This is the front half of the long skirt on a waiter-shaped robot. It hides the chassis and takes knocks from chairs. Datum: the floor under the body axis; y forward, z up.

- It meets the back half in the plane y = 0. Overall width at most 650 mm.
- Deck: 560 mm square, corner radius 110, z = 100 to 106; a 70 mm wide tongue reaches y = 296.
- Drive wheels: outer faces at x = ±296.5, up to z = 107.
- Casters swivel about (±200, 215) and reach out 62 mm.
- Waist: an oval collar, 186 x 154 mm, z = 877 to 921, enters the top. The torso starts at z = 904; leave about 10 mm.
- Lamp lens: 229 x 39 mm, corner radius 12, centred at z = 178.
- Two 18 mm sensor noses at x = ±140 and one at x = 0, tilted up 15 degrees; all at z = 68.
- Brackets are bonded to its inside.
- 100 a year.

At 100 a year, a shell 866 mm tall doesn't pay for an injection mould. I vacuum-form it from ABS, with a 3 mm wall, over a raised tool. That tool sets the inside face, which is where the bonded brackets need accuracy.

The seam lies at the widest plane and the sides draw in by 3 degrees towards the front, so the shell lifts off. The plan near the floor is a rounded square, because the casters need the corners. It swells to 648 mm at z = 210 and narrows to an oval at the waist. The hem ends at z = 28 and the top at z = 894, 10 mm under the torso.

After forming, a router cuts the 230 x 40 mm lamp window, two 21 mm ports and a 24 mm one for the tilted nose. The edge is trimmed 0.15 mm short of the seam plane, so the halves close without forcing. Paint finishes it.

CAD program (CadQuery, mm):

```python
"""Skirt front."""

import math
import cadquery as cq

SIDES = (1, -1)  # its right, its left
WALL = 3
HEM_Z = 28
WAIST_Z = 894
SKIRT = ((0, 300, 301, 4.3), (110, 317, 316, 4), (210, 324, 320, 3.6), (300, 312, 309, 3.2), (400, 273, 274, 2.9), (480, 230, 229, 2.7),
         (550, 189, 184, 2.5), (620, 156, 146, 2.4), (700, 127, 114, 2.4), (780, 111, 94, 2.4), (850, 104, 85, 2.4), (925, 95, 80, 2.4))
SKIRT_DRAFT = 3
SEAM_TRIM = 0.15
EYE_SPOTS = [(s * 140, -285) for s in SIDES]  # an infrared eye at each side; only x is used here, and y is counted rearward
EYE_Z = 68
EYE_PORT = 21
LOW_SONAR_PORT = 24
LAMP_Z = 178
LAMP = (230, 40, 12)


def eased(rows, count):
    """Rows at even steps, on curves that pass through the given ones and never overshoot them."""
    steps = [math.hypot(b[0] - a[0], b[1] - a[1]) for a, b in zip(rows, rows[1:])]
    rates = [[(v - u) / h for u, v in zip(a, b)] for a, b, h in zip(rows, rows[1:], steps)]
    slopes = [rates[0], *([2 * p * q / (p + q) if p * q > 0 else 0 for p, q in zip(a, b)] for a, b in zip(rates, rates[1:])), rates[-1]]
    out = []
    for i in range(count):
        s, k = i * sum(steps) / (count - 1), 0
        while k < len(steps) - 1 and s > steps[k]:
            s, k = s - steps[k], k + 1
        t, h = s / steps[k], steps[k]
        out.append([(1 + 2 * t) * (1 - t) ** 2 * a + t * (1 - t) ** 2 * h * p + t * t * (3 - 2 * t) * b + t * t * (t - 1) * h * q for a, b, p, q in zip(rows[k], rows[k + 1], slopes[k], slopes[k + 1])])
    return out


def full(angle, n):
    """A point of the unit superellipse."""
    c, s = math.cos(angle), math.sin(angle)
    r = (abs(c) ** n + abs(s) ** n) ** (-1 / n)
    return r * c, r * s


def sunk(grid, inset):
    """A net of points, moved square to its surface; the end rows stay flat."""
    step = lambda line, k: line[min(k + 1, len(line) - 1)] - line[max(k - 1, 0)]
    grid = [[p - step(line, k).cross(step([g[k] for g in grid], i)).normalized() * inset for k, p in enumerate(line)] for i, line in enumerate(grid)]
    for end in (0, -1):
        level = sum(p.z for p in grid[end]) / len(grid[end])
        grid[end] = [cq.Vector(p.x, p.y, level) for p in grid[end]]
    return grid


def half_skin(rows, count, draft, inset=0):
    """Half a body on the +y side of its seam, with draft, and a run-out past the seam."""
    lean, grid = math.tan(math.radians(draft)), []
    for z, half, depth, n in eased(rows, count):
        arch = [(1, -0.2), *(full(math.pi * k / 16, n) for k in range(17)), (-1, -0.2)]
        grid.append([cq.Vector((half - lean * depth * v) * u, depth * v, z) for u, v in arch])
    wires = [
        cq.Wire.assembleEdges([cq.Edge.makeSpline(line, parameters=list(range(len(line)))), cq.Edge.makeLine(line[-1], line[0])])
        for line in sunk(grid, inset)
    ]
    return cq.Workplane(obj=cq.Solid.makeLoft(wires))


def skirt_skin(inset=0):
    return half_skin(SKIRT, 14, SKIRT_DRAFT, inset)


front = cq.Workplane("XZ", origin=(0, 200, 0))  # the ports run from here towards +y

bounds = (
    cq.Workplane("XY")
    .box(800, 400 - SEAM_TRIM, WAIST_Z - HEM_Z, centered=(True, False, False))
    .translate((0, SEAM_TRIM, HEM_Z))
)
low_sonar = front.center(0, EYE_Z).circle(LOW_SONAR_PORT / 2).extrude(-200)
eyes = front.pushPoints([(x, EYE_Z) for x, _ in EYE_SPOTS]).circle(EYE_PORT / 2).extrude(-200)
lamp = front.center(0, LAMP_Z).rect(LAMP[0], LAMP[1]).extrude(-200).edges("|Y").fillet(LAMP[2])

result = (
    skirt_skin()
    .intersect(bounds)
    .cut(skirt_skin(WALL))
    .cut(low_sonar)
    .cut(lamp)
    .cut(eyes)
)
```
